Dust must stay out of the wiring chamber at the back of a servo motor, and this lid closes it; 6,000 a year, at up to 115 °C. Taking z = 0 at the lid's inner face and x, y from the shaft axis, the chamber's rim lies at z = -1, at least 3.5 mm wide, with a 1.5 mm sponge gasket to be squeezed to 1 mm and M4 threads at (±51.3, ±18.5); an encoder 50 mm across ends at z = -1.2. Short of two ribs at its top, the opening is symmetrical about x = 0, with corners at x, y of 20.5, -52.7; 20.5, -48; 45.2, -23.3; 45.2, -12.4; 52.7, -12.4; 52.7, 12.4; 45.2, 12.4; 45.2, 23.3; 28.5, 43; and 28.5, 47.8.

The gasket sets the main problem: screws pulled down on sponge would crush it beside them and bow the lid. Four cast feet, 7.6 mm across and 1 mm high, stand on the rim at the screws. They take the screw force metal to metal and fix the squeeze at a third.

The lid is an A380 die casting, used as cast. A pressed sheet could close the hole and have its feet embossed, but the locating lip would be an extra piece. The plate is 2.5 mm thick, with its outer edge rounded by 1 mm. It stays flat over the encoder, so the 1.2 mm gap there is kept.

A lip 3 mm high follows the opening with 0.3 mm of play, so the lid finds its place before the screws go in. It is 1.8 mm thick at its root and tapers for release. The four screw holes are cored and need no drilling.

CAD program (build123d, mm):

```python
"""Rear cover."""

from build123d import *

SQUARE = 114
HALF = SQUARE / 2
FLAT = 35.5  # half the width of the motor housing's flat top; the lid's top edge is a little narrower
SHIELD_LEDGE = 0.3
SHIELD_DRAFT = 0.5
BEVEL_TOP, BEVEL_FOOT, LOBE = 41.4, 49.7, 24.5
CHEEK, CHEEK_RAMP, CHEEK_FALL, SKIRT = 17.5, 1.5, 1, 30
CHAMBER = [(20.5, -52.7, 2.5), (20.5, -48, 3), (45.2, -23.3, 3), (45.2, -12.4, 5), (52.7, -12.4, 2),
           (52.7, 12.4, 2), (45.2, 12.4, 5), (45.2, 23.3, 3), (28.5, 43, 3), (28.5, 52.5, 2.5),
           (12.4, 52.5, 2), (12.4, 47.8, 2), (6, 47.8, 2), (6, 52.5, 2)]  # with the two ribs at the top, which the lid's lip passes below
GASKET_FITTED = 1
COVER_T = 2.5
COVER_FOOT_D = 7.6
COVER_LIP_H, COVER_LIP_T, COVER_LIP_PLAY = 3, 1.8, 0.3
COVER_SCREWS = [(x, y) for x in (51.3, -51.3) for y in (18.5, -18.5)]
CLEARANCE = {3: 3.4, 4: 4.5, 5: 5.5}
ON_BASE = (Align.CENTER, Align.CENTER, Align.MIN)


def outline(corners, plane=Plane.XY):
    """A sketch through corners (x, y) or (x, y, radius)."""
    with BuildSketch() as sketch:
        with BuildLine():
            Polyline(*[c[:2] for c in corners], close=True)
        make_face()
        for corner in corners:
            if len(corner) > 2:
                fillet(sketch.vertices().sort_by_distance((*corner[:2], 0))[0], corner[2])
    face = sketch.face()
    return plane * (face if face.normal_at().Z > 0 else -face)


def drafted(sketch, height, angle):
    """A sketch drawn out along Z by height, up or down, with walls that lean in by angle."""
    base = Plane((0, 0, sketch.center().Z), z_dir=(0, 0, height))
    with BuildPart() as body:
        extrude(sketch, abs(height), dir=base.z_dir)
        draft([f for f in body.faces() if abs(f.normal_at().Z) < 0.5], base, angle)
    return body.part


def both_sides(corners):
    return corners + [(-c[0], *c[1:]) for c in reversed(corners)]


def top_and_bottom(corners):
    return [(c[0], -c[1], *c[2:]) for c in reversed(corners)] + corners


def shield_corners(inset, skirt, top):
    """The bevelled outline of the rear shield, the casting round the chamber, which the lid's edge matches: foot, skirt, raised cheek, screw lobe, bevel and flat top."""
    side, flat = HALF - SHIELD_LEDGE - inset, FLAT - SHIELD_LEDGE - inset
    lobe, foot = LOBE - inset, BEVEL_FOOT - inset / 2
    return both_sides([
        (lobe, -side, 3), (lobe, -foot, 4), (lobe + foot - skirt, -skirt, 3), (side - CHEEK_FALL, -skirt, 3),
        *top_and_bottom([(side, CHEEK - inset), (side - CHEEK_FALL, CHEEK + CHEEK_RAMP - inset)]),
        (side - CHEEK_FALL, lobe, 3), (foot, lobe, 4), (flat, BEVEL_TOP - inset / 2, 2), (flat, top, 2)])


def cover_corners():
    return shield_corners(SHIELD_DRAFT, SKIRT, HALF)


*walls, (side, _, _), _, (_, ribs, _), _, _ = CHAMBER
opening = outline(both_sides([*walls, (side, ribs, 3)]))
with BuildPart() as cover:
    # The lip that locates it in the chamber
    for inset, angle, mode in ((COVER_LIP_PLAY, 6, Mode.ADD), (COVER_LIP_PLAY + COVER_LIP_T, -6, Mode.SUBTRACT)):
        with BuildSketch(mode=Mode.PRIVATE) as lip:
            add(opening)
            offset(amount=-inset)
        add(drafted(lip.sketch, -COVER_LIP_H, angle), mode=mode)
    add(drafted(outline(cover_corners()), COVER_T, 3))
    fillet(cover.edges().group_by(Axis.Z)[-1], 1)
    # Four feet take the screws' force and set the gasket's squeeze
    with Locations(*[(x, y, -GASKET_FITTED) for x, y in COVER_SCREWS]):
        Cone(COVER_FOOT_D / 2, COVER_FOOT_D / 2 + 0.1, GASKET_FITTED, align=ON_BASE)
        Cone(CLEARANCE[4] / 2 + 0.3, CLEARANCE[4] / 2, COVER_T + GASKET_FITTED, align=ON_BASE, mode=Mode.SUBTRACT)

result = cover.part
```
